- Joins a quadcopter's arm to the pivot on which a motor tilts. Datum: the point where the arm's axis meets the tilt axis.
- Arm: tube 10 outside, 8 inside. It ends at the datum and runs inboard, 24.6 degrees off the tilt axis. A 2 mm spring pin crosses it 10 mm from the datum, square to both axes.
- Along the tilt axis, outboard: a side plate from 13 to 16 mm with a 10 mm hole, then a ring from 16 to 24 mm with a 10 mm bore, which turns by hand.
- A cap closes the ring and reaches in to 23 mm. Its M3 screw reaches in to 17.5 mm and must squeeze ring and plate against this part.
- Loads: 25 N at the plate in a hard landing, 6 N of rotor thrust at 20 mm.
- Outdoors, damp grass.
- 4,000 a year, one part for left and right.

Two axes at an odd angle, a socket and a spigot in one small piece would take several set-ups to machine. At 4,000 a year it is moulded in glass-filled nylon, symmetrical about the plane of both axes so that it fits either side.

The socket is 20 mm deep and drafted, which alone would leave the tube loose. Four ribs centre it with 0.05 mm of play, and glue fills the space between them.

A 14 mm flange bears on the plate. The spigot is 9.9 mm in the plate and steps down to 9.8 where the ring turns. It ends at 22.4 mm, 0.6 short of the cap; if it touched, the screw would clamp the spigot and leave the ring loose.

A brass M3 insert, moulded in, gives the screw 4.9 mm of thread, and its waist anchors it. The 9 mm neck is cored from both sides to a 2 mm web, to avoid a thick lump that would sink.

The part in CadQuery (millimetres):

```python
"""Front elbow."""

from math import acos, cos, radians, sin, sqrt, tan
import cadquery as cq

TRACK = 196  # between the middles of the left and right rings
KNEE_Y = 78  # where an arm's axis meets its tilt axis
DIHEDRAL = 17
FRONT = 1
REAR = -1
RIGHT = -1
SWEEP = {FRONT: 18, REAR: 62}
ARM_D = 10
PIN_D, PIN_AT = 2, 10  # a spring pin through elbow and arm, measured from the knee
DRAFT = 1
SIDE_T = 3
PIVOT_D, PIVOT_PLAY = 10, 0.1
RING_PLAY = 0.2  # the spigot steps down where the moulded ring turns on it
RING_W = 8
CAP_PILOT = 1
SIDE_Y = TRACK / 2 - RING_W / 2 - SIDE_T  # the side plate's inner face
ELBOW_D, ELBOW_SOCKET, ELBOW_GLUE, ELBOW_CORE = 14, 20, 0.2, 8
ELBOW_NECK_D, ELBOW_FLANGE_D, ELBOW_FLANGE_T = 9, 14, 1.6
ELBOW_RIBS, ELBOW_RIB_W, ELBOW_RIB_PLAY = 4, 1.2, 0.05  # they centre the arm in the drafted socket
ELBOW_POCKET, ELBOW_POCKET_AT, ELBOW_WEB = (5.4, 3), 8.5, 2
CLAMP_GAP = 0.6  # the spigot ends short of the cap, so that the screw squeezes the ring
INSERT_D = 4.6
INSERT_L = 9.5
ELBOW_FLANGE = SIDE_Y - KNEE_Y
ELBOW_END = ELBOW_FLANGE + SIDE_T + RING_W - CAP_PILOT - CLAMP_GAP
EDGE = 0.3
PIN_DRAFT = 0.6


def turned(*profile):
    """A solid of revolution about Z from points (radius, height)."""
    return cq.Workplane("XZ").polyline(profile).close().revolve(360, (0, 0, 0), (0, 1, 0))


def arm_way(end, side):
    """From the knee toward the hub."""
    sweep, rise = radians(SWEEP[end]), radians(DIHEDRAL)
    return cq.Vector(-end * sin(sweep), -side * cos(sweep) * cos(rise), cos(sweep) * sin(rise))


def elbow_pivot(end, offset=0):
    """The pivot's plane in an elbow, whose socket lies along X."""
    bend = acos(abs(arm_way(end, RIGHT).y))
    way = cq.Vector(-cos(bend), sin(bend), 0)
    return cq.Plane(origin=way * offset, xDir=(0, 0, 1), normal=way)


def elbow_socket():
    """The room for the arm and its glue, along Z."""
    bore, rib = (ARM_D + ELBOW_GLUE) / 2, (ARM_D + ELBOW_RIB_PLAY) / 2
    mouth = bore + ELBOW_SOCKET * tan(radians(PIN_DRAFT))
    one_rib = (
        cq.Workplane("XZ")
        .polyline([(rib, 0), (mouth + 0.2, 0), (mouth + 0.2, ELBOW_SOCKET - 1), (rib, ELBOW_SOCKET - 2.5)])
        .close()
        .extrude(ELBOW_RIB_W / 2, both=True)
    )
    socket = turned((0, -ELBOW_CORE / 2), (ELBOW_CORE / 4, -ELBOW_CORE / 2), (ELBOW_CORE / 2, 0), (bore, 0), (mouth, ELBOW_SOCKET - 0.5), (mouth + 0.5, ELBOW_SOCKET), (0, ELBOW_SOCKET))
    for i in range(ELBOW_RIBS):
        socket = socket.cut(one_rib.rotate((0, 0, 0), (0, 0, 1), (i + 0.5) * 360 / ELBOW_RIBS))
    return socket


def insert_outside():
    """The knurled insert, with the waist that anchors it."""
    radius = INSERT_D / 2
    return turned((0, 0), (radius, 0), (radius, -3), (radius - 0.4, -3.4), (radius - 0.4, -5), (radius, -5.4), (radius, -INSERT_L), (0, -INSERT_L))


end = FRONT

seat, spigot, flange, neck = (PIVOT_D - PIVOT_PLAY) / 2, (PIVOT_D - RING_PLAY) / 2, ELBOW_FLANGE_D / 2, ELBOW_NECK_D / 2
ball = ELBOW_D / 2
elbow = (
    cq.Workplane("XY")
    .moveTo(-ball, 0)
    .threePointArc((-ball / sqrt(2), ball / sqrt(2)), (0, ball))
    .lineTo(ELBOW_SOCKET - 0.3, ball)
    .lineTo(ELBOW_SOCKET, ball - 0.3)
    .lineTo(ELBOW_SOCKET, 0)
    .close()
    .revolve(360, (0, 0, 0), (1, 0, 0))
)
pivot = turned((0, 0), (neck, 0), (neck, ELBOW_FLANGE - 4), (flange, ELBOW_FLANGE - ELBOW_FLANGE_T), (flange, ELBOW_FLANGE),
               (seat, ELBOW_FLANGE), (seat, ELBOW_FLANGE + SIDE_T - EDGE), (spigot, ELBOW_FLANGE + SIDE_T), (spigot, ELBOW_END - 0.5), (spigot - 0.5, ELBOW_END), (0, ELBOW_END))
elbow = elbow.union(pivot.val().moved(cq.Location(elbow_pivot(end))))

# The neck is cored from both sides, down to a web
pocket = cq.Sketch().rect(*ELBOW_POCKET).vertices().fillet(0.8)
pocket_at = elbow_pivot(end, ELBOW_POCKET_AT)
for way in (1, -1):
    elbow = elbow.cut(
        cq.Workplane(cq.Plane(origin=pocket_at.origin, xDir=pocket_at.zDir, normal=(0, 0, way)))
        .workplane(offset=ELBOW_WEB / 2)
        .placeSketch(pocket)
        .extrude(ELBOW_D / 2, taper=-DRAFT)
    )

elbow = elbow.cut(insert_outside().val().moved(cq.Location(elbow_pivot(end, ELBOW_END))))
elbow = elbow.cut(elbow_socket().val().moved(cq.Location(cq.Plane.named("YZ"))))
elbow = elbow.cut(cq.Workplane("XY").center(PIN_AT, 0).circle(PIN_D / 2).extrude(ELBOW_D, both=True))

result = elbow
```
